Upper housing of a toy's controller, 20,000 a year. Datum: middle of the underside, front at -y.

- Envelope 80 x 55 x 20 mm.
- Board 75 x 51, top at z 10, held by 2.2 mm tapping screws from below at (±33.5, ±21).
- Lid 76.5 x 51.5 x 1.5, let into the underside and held by the same screws; its gate is in the middle of its left edge.
- Plugs enter from above onto headers 2.5 high: 5.1 x 5 at (-29.5, 5.5) and (-17, 5.5); 10.2 x 7.6 at (-2, 5.5), (15, 5.5) and (-2, -10); 5.1 x 10.2 at (-30, -10); 5.1 x 7.6 at (-17, -10); 6.6 x 3.8 at (32, -13.5). Keys, 1 wide and 0.8 proud, face front: one in the middle, or one per 2.54 mm column where the depth exceeds 5, since each column there takes a plug of its own.
- Four 5 mm buttons, 6.5 from (27, 14.5).
- Light pipes, 2 mm with flats 1.5 apart, at (19, -13.5), (19, -8.5), (24, 1.5); reset pin at (33, -5).
- USB plug 10.6 x 8.5, right side, y 4.5, z 11.3.
- A battery box plugs into the front: two studs 7.03 square, 6 long, at x -15 and -5, z 15, pulled with up to 50 N.

Top, front and right side all have openings, so this is a moulded ABS shell with 1.5 mm walls, open below. The mould's main half forms the holes in the top, and slides form the USB window and the front sockets.

Each port gets a well with 0.4 mm of room at left and right, and 0.2 at front and back. Its walls reach down to z 12.2, just past the top of the header at 12.5, so the plug is guided until it seats. Keyways at the front keep it from going in turned round, and need the closer room there: 0.4 a side would leave 2 x 0.4 = 0.8 front to back, just the height of the key, so a turned plug would enter at the rim and only the pins, 0.4 out of line, would resist it. With 0.2 a side, a turned key lands on the rim by at least 0.8 - 0.4 = 0.4. Draft takes 0.08 a side by the foot of the plug, and the 0.12 left there still lets it slide.

The two studs pull hardest. Their sockets, 6.5 mm deep, share one solid block, tied to the front wall and the roof. Ribs grip each stud from left and right. The block ends 0.3 above the board.

Four bosses, 4.7 across with 1.75 pilot holes, come down to the board and are tied to the side walls by ribs. The USB window is 11.4 x 9.2. Button holes are 5.3, and the light pipes' holes have flats that stop them turning.

The part in CadQuery (millimetres):

```python
"""Core top."""

import math
import cadquery as cq

SIDES = ((1, 0), (0, 1), (-1, 0), (0, -1))
PITCH = 20
PLAY = 0.05  # each face lies this far inside the grid
EDGE = 0.3  # chamfer on edges, and lead-in on studs
FILLET, ROOT = 0.7, 0.4  # radii in mouldings: half a wall in inside corners, a quarter in sockets and at the roots of ribs
DRAFT = 0.6  # degrees
LEAN = math.tan(math.radians(DRAFT))
SOCKET = 7  # across the gripping faces
RIB_HIGH, RIB_WIDE, RIB_PITCH = 0.8, 1.1, 2.7  # two ribs on the left and right walls of a socket
LAND_HIGH = 0.15  # two low lands on each other wall
SHALLOW = 6.5  # depth of a socket
WALL, RIB, CORNER = 1.5, 1.2, 1
FIT = 0.1  # each side of a part that only lies in its seat
LOOSE = 0.3  # between the socket block and the board, so that the block never presses it
GATE_ROOM, GATE_RELIEF = 0.5, 4  # kept free in front of a gate, for its vestige; width of the relief in a wall that faces one
FLOOR, CEILING = PLAY + WALL, PITCH - PLAY - WALL
SCREW_PILOT = 1.75
SCREW_BOSS = 4.7
DOCK_X, DOCK_Z = (-15, -5), 15  # the battery box plugs into the front
CORE_LONG = 80
CORE_WIDE = 55
CORE_SOCKETS = [(x, -CORE_WIDE / 2, DOCK_Z) for x in DOCK_X]
CORE_SCREWS = [(x, y) for x in (-33.5, 33.5) for y in (-21, 21)]
CORE_BOARD, CORE_BOARD_Z = (75, 51, 1.6), 8.4
BOARD_TOP = CORE_BOARD_Z + CORE_BOARD[2]
PIN_PITCH = 2.54
POWER_PITCH, POWER_PLUG = 2, (6.6, 3.8)  # too wide for a motor port, too fine for the other headers; no other plug enters its flat well
OUT_ROW, IN_ROW = 5.5, -10
PORTS = {"V0": (-29.5, OUT_ROW, 2, 1), "V1": (-17, OUT_ROW, 2, 1), "V2": (-2, OUT_ROW, 4, 3), "V6": (15, OUT_ROW, 4, 3),
         "K0": (-30, IN_ROW, 2, 4), "K2": (-17, IN_ROW, 2, 3), "K4": (-2, IN_ROW, 4, 3),
         "power": (32, -13.5, 2, 1, POWER_PITCH)}  # x, y, columns, rows, and the pitch where it differs
WELL_ROOM, WELL_Z, KEY_WIDE, KEY_HIGH = (0.4, 0.2), 12.2, 1, 0.8  # room on each side across, and at front and back: there under half a key, so that a turned plug lands on the rim
PLUG_DEEP = 5
BUTTON_CROSS, BUTTON_OFF = (27, 14.5), 6.5  # the middle of the four buttons, and how far each lies from it
BUTTONS = [(BUTTON_CROSS[0] + u * BUTTON_OFF, BUTTON_CROSS[1] + v * BUTTON_OFF) for u, v in SIDES]
BUTTON_D = 5
LAMPS = [(19, -13.5), (19, -8.5), (24, 1.5)]
PIPE_D = 2
PIPE_FLATS = 1.5
RESET, RESET_D = (33, -5), 1.6
USB_Y, USB_Z, USB_WINDOW = 4.5, BOARD_TOP + 1.3, (11.4, 9.2)  # takes the 10.6 x 8.5 overmould of a Micro-B plug
RUN = 0.15


def about(middle, size):
    return middle - size / 2, middle + size / 2


def inside(span, wall):
    return span[0] + wall, span[1] - wall


def pad(x, y, z):
    """A block between the spans x and y: full size at z[0], and drafted toward z[1]."""
    block = cq.Workplane().rect(abs(x[1] - x[0]), abs(y[1] - y[0])).extrude(abs(z[1] - z[0]), taper=DRAFT)
    if z[1] < z[0]:
        block = block.rotate((0, 0, 0), (1, 0, 0), 180)
    return block.translate((sum(x) / 2, sum(y) / 2, z[0]))


def rooted(part, x, y, z):
    """Adds a rib or block like a pad, with a fillet all round its root."""
    block = pad(x, y, (z[0] - math.copysign(FIT, z[1] - z[0]), z[1]))
    known = cq.Compound.makeCompound(part.edges().vals() + block.edges().vals())

    def at_root(edge):
        middle = cq.Vertex.makeVertex(*edge.positionAt(0.5).toTuple())
        return known.distance(middle) > 1e-3

    return part.union(block).edges().filter(at_root).fillet(ROOT)


def posts(points, d, z):
    """Round posts: d across at z[0], and drafted toward z[1]."""
    high = abs(z[1] - z[0])
    post = cq.Solid.makeCone(d / 2, d / 2 - high * LEAN, high, cq.Vector(0, 0, 0), cq.Vector(0, 0, math.copysign(1, z[1] - z[0])))
    return cq.Workplane(origin=(0, 0, z[0])).pushPoints(points).eachpoint(lambda place: post.moved(place), True)


def bores(points, d, z):
    return cq.Workplane(origin=(0, 0, z[0])).pushPoints(points).circle(d / 2).extrude(z[1] - z[0])


def flatted(d, flats, z, at=(0, 0)):
    """A round with two flats that look along y."""
    plane = cq.Workplane(origin=(*at, z[0]))
    return plane.circle(d / 2).extrude(z[1] - z[0]).intersect(plane.rect(d, flats).extrude(z[1] - z[0], combine=False))


def socket_room(depth):
    """A socket below z = 0. The walls have draft; the stud is gripped by the straight crests of two ribs on the left and
    right walls, and of two low lands on each other wall. The corners are filleted."""
    lean = depth * LEAN
    room = (
        pad(about(0, SOCKET + 2 * RIB_HIGH), about(0, SOCKET + 2 * LAND_HIGH), (0, -depth))
        .edges("not >Z").fillet(ROOT)
    )
    section = cq.Sketch().rarray(RIB_PITCH, 1, 2, 1).trapezoid(RIB_WIDE + 2 * lean, depth, 90 - DRAFT)
    ribs = (
        cq.Workplane("YZ", origin=(SOCKET / 2 - RIB_HIGH / 2, 0, -depth / 2))
        .placeSketch(section).extrude(2 * RIB_HIGH)
        .cut(cq.Workplane().rect(SOCKET, SOCKET).extrude(-depth))
    )
    for angle in (0, 90, 180, 270):
        room = room.cut(ribs.rotate((0, 0, 0), (0, 0, 1), angle))
    return room


def lid_span(size):
    return inside(about(0, size), FLOOR + 2 * FIT)


def lid_relief(long):
    """The room for a lid's gate in the inside of its shell's left wall."""
    return (
        cq.Workplane(origin=(lid_span(long)[0], 0, PLAY))
        .rect(2 * GATE_ROOM, GATE_RELIEF).extrude(FLOOR - PLAY)
    )


def pins_of(x, y, columns, rows, pitch=PIN_PITCH):
    """The pins of a header, column by column from the front."""
    return [(x + (i - (columns - 1) / 2) * pitch, y + (j - (rows - 1) / 2) * pitch) for i in range(columns) for j in range(rows)]


def plug_size(columns, rows, pitch):
    return POWER_PLUG if pitch == POWER_PITCH else (columns * pitch, max(rows * pitch, PLUG_DEEP))


def well(x, y, columns, rows, pitch=PIN_PITCH):
    """The room of a port, with a keyway at the front for each plug that it takes."""
    wide, deep = (size + 2 * free for size, free in zip(plug_size(columns, rows, pitch), WELL_ROOM))
    room = pad(about(x, wide), about(y, deep), (PITCH, WELL_Z))
    for key, _ in pins_of(x, y, columns if rows > 1 else 1, 1):
        room = room.union(pad(about(key, KEY_WIDE + 5 * FIT), (y - deep / 2 - KEY_HIGH, y), (PITCH, WELL_Z)))
    return room


x, y = inside(about(0, CORE_LONG), PLAY), inside(about(0, CORE_WIDE), PLAY)

# an open shell: its rim lies at the bottom, its closed face at the top
outline = cq.Sketch().rect(x[1] - x[0], y[1] - y[0]).vertices().fillet(CORNER)
top = (
    cq.Workplane(origin=(0, 0, PLAY))
    .placeSketch(outline).extrude(PITCH - 2 * PLAY, taper=DRAFT)
    .faces(">Z").edges().chamfer(EDGE)
    .cut(pad(inside(x, WALL), inside(y, WALL), (PLAY, CEILING)).edges("not <Z").fillet(FILLET))
)

for port in PORTS.values():
    room = well(*port)
    size = room.val().BoundingBox()
    top = rooted(top, inside((size.xmin, size.xmax), -RIB), inside((size.ymin, size.ymax), -RIB), (CEILING, WELL_Z))
    top = top.cut(room)

top = rooted(top, inside(DOCK_X, -SOCKET / 2 - RIB_HIGH - RIB), (y[0] + WALL / 2, y[0] + SHALLOW + RIB), (CEILING, BOARD_TOP + LOOSE))
socket = socket_room(SHALLOW).rotate((0, 0, 0), (1, 0, 0), 90)
for at in CORE_SOCKETS:
    top = top.cut(socket.translate(at))

top = top.union(posts(CORE_SCREWS, SCREW_BOSS, (CEILING, BOARD_TOP)))
for u, v in CORE_SCREWS:
    top = top.union(pad((u, math.copysign(x[1] - WALL / 2, u)), about(v, RIB), (CEILING, BOARD_TOP + 1)))
top = top.cut(posts(CORE_SCREWS, SCREW_PILOT, (BOARD_TOP, CEILING)))

top = top.cut(bores(BUTTONS, BUTTON_D + 3 * FIT, (CEILING, PITCH)))
for lamp in LAMPS:
    top = top.cut(flatted(PIPE_D + RUN, PIPE_FLATS + RUN, (CEILING, PITCH), lamp))
top = top.cut(bores([RESET], RESET_D, (CEILING, PITCH)))
top = top.cut(lid_relief(CORE_LONG))

window = (
    cq.Workplane("YZ", origin=(x[1], USB_Y, USB_Z))
    .rect(*USB_WINDOW).extrude(-2 * WALL)
    .edges("|X").fillet(CORNER)
)
top = top.cut(window)

result = top
```
